A robot's wrist swings between two cheeks of its forearm. A reducer carries it on one side; this part holds the support bearing in the other cheek. Datum: the swing axis and the cheek's outer face, inward negative.

- Cheek: 54 mm H7 bore, 6 mm deep; six M3 threads on a 62 mm circle, the first at 30°; a clear flat 71 mm across.
- The wrist's hollow stub, 53 mm across its flange, goes in through that bore first.
- Bearing: 25 x 37 x 7 mm, from -10 to -3; outer ring held fast, inner ring slides on the stub.
- A cable sleeve sits on the stub's end at -3: flange 24 mm across and 2 mm thick, tube 18.9 mm. Keep it from coming out, without clamping it.
- Screw heads turn at -15.
- Room: 10 mm outward.
- Load: up to 140 N across the axis.
- 200 a year.

The bearing is wider than the cheek and can only go in after the stub, so it needs a housing of its own that closes the 54 mm bore from outside.

All of it is round about one axis, so it is turned from 6061. A spigot of 53.96 mm centres it in the cheek and runs in to -11, which is 5 mm past the cheek's inner side and 4 mm clear of the turning screw heads. A flange 68 mm across and 4 mm thick takes the six screws.

The seat is 36.98 mm, a press fit that holds the outer ring, and it ends at -3 on a shoulder with a 33.5 mm bore. The wall round the bearing is 8.5 mm, ample for 140 N.

Further out a second shoulder at -0.4 overlaps the sleeve's flange with 0.6 mm to spare, so the sleeve stays in but is not squeezed. Its tube passes through a 20 mm hole.

The model, in build123d:

```python
"""Bearing cap."""

import math
from collections import namedtuple
from build123d import *

FIT = 0.04  # off the diameter of pilots and spigots
PRESS = 0.02
LEAD_IN = 0.5
PITCH = {3: 0.5, 4: 0.7, 5: 0.8, 6: 1.0, 8: 1.25, 10: 1.5}
CLEAR = {3: 3.4, 4: 4.5, 5: 5.5, 6: 6.6, 10: 11}


def ring(pcd, count, start=0, about=(0, 0)):
    angles = [math.radians(start + 360 * k / count) for k in range(count)]
    return [(about[0] + pcd / 2 * math.cos(a), about[1] + pcd / 2 * math.sin(a)) for a in angles]


CUP_FLANGE = 68
CUP_PCD = 62
CUP_BODY = 54
CUP_SCREWS = ring(CUP_PCD, 6, 30)
CHEEK_SEAT = 52
WRIST_HALF = 31
STUB_BORE = 19
WRIST_BEARING, WRIST_BEARING_Y = (25, 37, 7), 42  # 6805
Cut = namedtuple("Cut", "kind side level spots d depth")
SIDES = {"+x": (1, 0, 0), "-x": (-1, 0, 0), "+y": (0, 1, 0), "-y": (0, -1, 0), "+z": (0, 0, 1), "-z": (0, 0, -1)}
HIGH = (Align.CENTER, Align.CENTER, Align.MAX)
CUT = Mode.SUBTRACT


def point(side, level, spot=(0, 0)):
    u, v = spot
    return {"x": (level, u, v), "y": (u, level, v), "z": (u, v, level)}[side[-1]]


def frame(side, level, spot=(0, 0), toward=None):
    """A place on a face: z looks out of it, x toward the given way."""
    return Location(Plane(point(side, level, spot), x_dir=toward or SIDES["+y" if side[1] == "x" else "+x"], z_dir=SIDES[side]))


def outline(corners, inset=0):
    """A polygon of (u, v, corner radius), its sides moved inward by inset."""
    spots = [Vector(u, v) for u, v, _ in corners]
    hand = math.copysign(1, sum(a.cross(b).Z for a, b in zip(spots, spots[1:] + spots[:1])))
    bends = []
    for before, here, after, (*_, r) in zip(spots[-1:] + spots, spots, spots[1:] + spots[:1], corners):
        a, b = (here - before).normalized(), (after - here).normalized()
        turn = math.atan2(a.cross(b).Z, a.dot(b))
        inner = (b - a).normalized()
        move = inset * math.copysign(1, turn * hand)
        here, r = here + inner * move / math.cos(turn / 2), r and max(r - move, 0.5)
        reach = r * math.tan(abs(turn) / 2)
        bends.append((here - a * reach, here + inner * (r / math.cos(turn / 2) - r), here + b * reach))
    edges = []
    for (start, middle, end), (following, *_) in zip(bends, bends[1:] + bends[:1]):
        if (end - start).length > 1e-6:
            edges.append(Edge.make_three_point_arc(start, middle, end))
        if (following - end).length > 1e-6:
            edges.append(Edge.make_line(end, following))
    face = Face(Wire(edges))
    return face if face.normal_at().Z > 0 else -face


def turned(profile, mode=Mode.ADD):
    """Revolves a profile of (radius, z) about z."""
    return revolve(Plane.XZ * outline([(r, z, 0) for r, z in profile]), Axis.Z, mode=mode)


def tap_drill(d):
    return d - PITCH.get(d, 1.5)


def pilot_drill(cut):
    return tap_drill(cut.d) if cut.kind.startswith("tap") else cut.d - 0.2


def pilot_depth(cut):
    return cut.depth + (1 if cut.kind == "pin" else 2 * PITCH[cut.d])


def machine(cuts):
    """Holes, threads, blind reamed pin holes, counterbores and bores with their lead-ins."""
    for cut in cuts:
        over = {"tap": 0, "pin": 0, "seat": 0, "pocket": 0, "bore": 0}.get(cut.kind, 0.6)
        with Locations(*[frame(cut.side, cut.level, spot) for spot in cut.spots]):
            Cylinder(cut.d / 2, cut.depth + over, align=HIGH, mode=CUT)
            if cut.kind in ("tap", "pin"):
                Cylinder(pilot_drill(cut) / 2, pilot_depth(cut), align=HIGH, mode=CUT)
            if cut.kind == "bore":
                Cone(cut.d / 2 - 0.1, cut.d / 2 + LEAD_IN, LEAD_IN + 0.1, align=HIGH, mode=CUT)


def body_of(outside, inside=None):
    inside = inside or [(0, outside[0][1]), (0, outside[-1][1])]
    turned([(d / 2, z) for d, z in outside + inside[::-1]])


SLEEVE_FLANGE_T = 2
STUB_END = WRIST_BEARING_Y - WRIST_HALF + WRIST_BEARING[2]
BEARING_CAP_T, BEARING_CAP_LOW = 4, WRIST_BEARING_Y - CHEEK_SEAT - 1
CAP_SHOULDER = WRIST_HALF + STUB_END + SLEEVE_FLANGE_T + 0.6 - CHEEK_SEAT
BEARING_CAP_PROFILE = (
    [(CUP_BODY - 1, BEARING_CAP_LOW), (CUP_BODY - FIT, BEARING_CAP_LOW + LEAD_IN), (CUP_BODY - FIT, 0), (CUP_FLANGE, 0), (CUP_FLANGE, BEARING_CAP_T)],
    [(WRIST_BEARING[1] + 1, BEARING_CAP_LOW), (WRIST_BEARING[1] - PRESS, BEARING_CAP_LOW + LEAD_IN), (WRIST_BEARING[1] - PRESS, BEARING_CAP_LOW + 1 + WRIST_BEARING[2]), (33.5, BEARING_CAP_LOW + 1 + WRIST_BEARING[2]),
     (33.5, CAP_SHOULDER), (STUB_BORE + 1, CAP_SHOULDER), (STUB_BORE + 1, BEARING_CAP_T)],
)
BEARING_CAP_CUTS = [Cut("drill", "+z", BEARING_CAP_T, CUP_SCREWS, CLEAR[3], BEARING_CAP_T)]

with BuildPart() as cap:
    body_of(*BEARING_CAP_PROFILE)
    machine(BEARING_CAP_CUTS)

result = cap.part
```
